20,000 a year: the piece that carries a motor's encoder disc on the rear end of the shaft, at up to 6500 r/min and about 100 °C.

Heights start at the rear bearing's inner ring, 12 mm inside and 17.1 mm outside, on which the piece must seat. The shaft's stub is 7.98 mm and ends at 4.4, with an M3 thread in it. The M3 button-head screw has a head 5.7 mm across and 1.65 high and is tightened to 2 kN.

The glass disc is 34 x 12 x 1 mm, its underside at 7.0. It is read at a radius of 14.5, and it mustn't be strained as things warm up. A ring magnet of 16 x 10 x 1 mm goes above the disc without touching it. A circuit board lies at 9.5. Below the disc, a fixed floor with an 18 mm hole lies between 2.3 and 3.5, and a lamp's seat comes in to a radius of 11.2.

Everything here is round and must run true, so I turn it from 6061-T6 bar: the bore first, then the disc's seat in a collet.

The foot is 14.5 mm across and stands on the inner ring. The 8 mm bore ends at 4.8, above the stub's end, so the screw clamps the hub on the bearing. The web under the head is 2.5 mm thick; 2 kN shears it at about 45 MPa. The head sinks into a 6.2 mm pocket and stays below the hub's end at 9.1.

Aluminium grows more than glass, by about 0.013 mm at a radius of 10.5 over 80 K. So the disc rests dry on a narrow land of 13.6 mm. Outside it, the 21 mm flange lies 0.3 mm lower for a bed of elastic adhesive, which shears by only 4 %. The 11.8 mm pilot leaves 0.1 mm round the glass. A step at 8.1 holds the magnet 0.1 mm above the disc.

The model, in CadQuery:

```python
"""Encoder hub. Carries the disc and, clear of the glass, the magnet; its screw clamps it against the rear bearing's inner ring.

Z runs rearward from the motor's mounting face; the brief's heights start at z = 57.5, the inner ring's rear face.
"""

import cadquery as cq

EDGE = 0.3
CLEAR = {2: 2.2, 2.5: 3, 3: 3.4}  # clearance holes by thread; the hub's screw is an M3
REAR_BEARING = (12, 28, 8, 17.1, 17.6)
REAR_BEARING_Z = 49.5
REAR_BEARING_END = REAR_BEARING_Z + REAR_BEARING[2]
STUB_D = 8
DISC_BORE = 12
DISC_Z = 64.5
HUB_D, HUB_FLANGE_D, HUB_FLANGE_T, HUB_END, HUB_FLOOR, HUB_WEB, HUB_HEAD_D = 14.5, 21, 1.5, 66.6, 62.3, 2.5, 6.2
HUB_LAND_D, BOND_T = 13.6, 0.3  # the disc rests on a dry land; outside it a bed of elastic adhesive lets the hub grow under the glass
SLIP = 0.2  # the disc is centred within this play as it is bonded
COUNT_MAGNET_BORE = 10
COUNT_MAGNET_T = 1
COUNT_MAGNET_Z = HUB_END - COUNT_MAGNET_T
HUB_PILOT_R, HUB_NOSE_R = (DISC_BORE - SLIP) / 2, (COUNT_MAGNET_BORE - SLIP) / 2
HUB_PROFILE = [(HUB_D / 2 - EDGE, REAR_BEARING_END), (HUB_D / 2, REAR_BEARING_END + EDGE), (HUB_D / 2, DISC_Z - HUB_FLANGE_T), (HUB_FLANGE_D / 2, DISC_Z - HUB_FLANGE_T),
               (HUB_FLANGE_D / 2, DISC_Z - BOND_T), (HUB_LAND_D / 2, DISC_Z - BOND_T), (HUB_LAND_D / 2, DISC_Z), (HUB_PILOT_R, DISC_Z),
               (HUB_PILOT_R, COUNT_MAGNET_Z - EDGE), (HUB_PILOT_R - EDGE, COUNT_MAGNET_Z), (HUB_NOSE_R, COUNT_MAGNET_Z), (HUB_NOSE_R, HUB_END - EDGE), (HUB_NOSE_R - EDGE, HUB_END)]
HUB_BORE_PROFILE = [(STUB_D / 2 + EDGE, REAR_BEARING_END), (STUB_D / 2, REAR_BEARING_END + EDGE), (STUB_D / 2, HUB_FLOOR), (CLEAR[3] / 2, HUB_FLOOR)]
HUB_SCREW_Z = HUB_FLOOR + HUB_WEB
profile = [*HUB_PROFILE, (HUB_HEAD_D / 2, HUB_END), (HUB_HEAD_D / 2, HUB_SCREW_Z), (CLEAR[3] / 2, HUB_SCREW_Z), *HUB_BORE_PROFILE[::-1]]

result = cq.Workplane("XZ").polyline(profile).close().revolve(360, (0, 0, 0), (0, 1, 0))
```
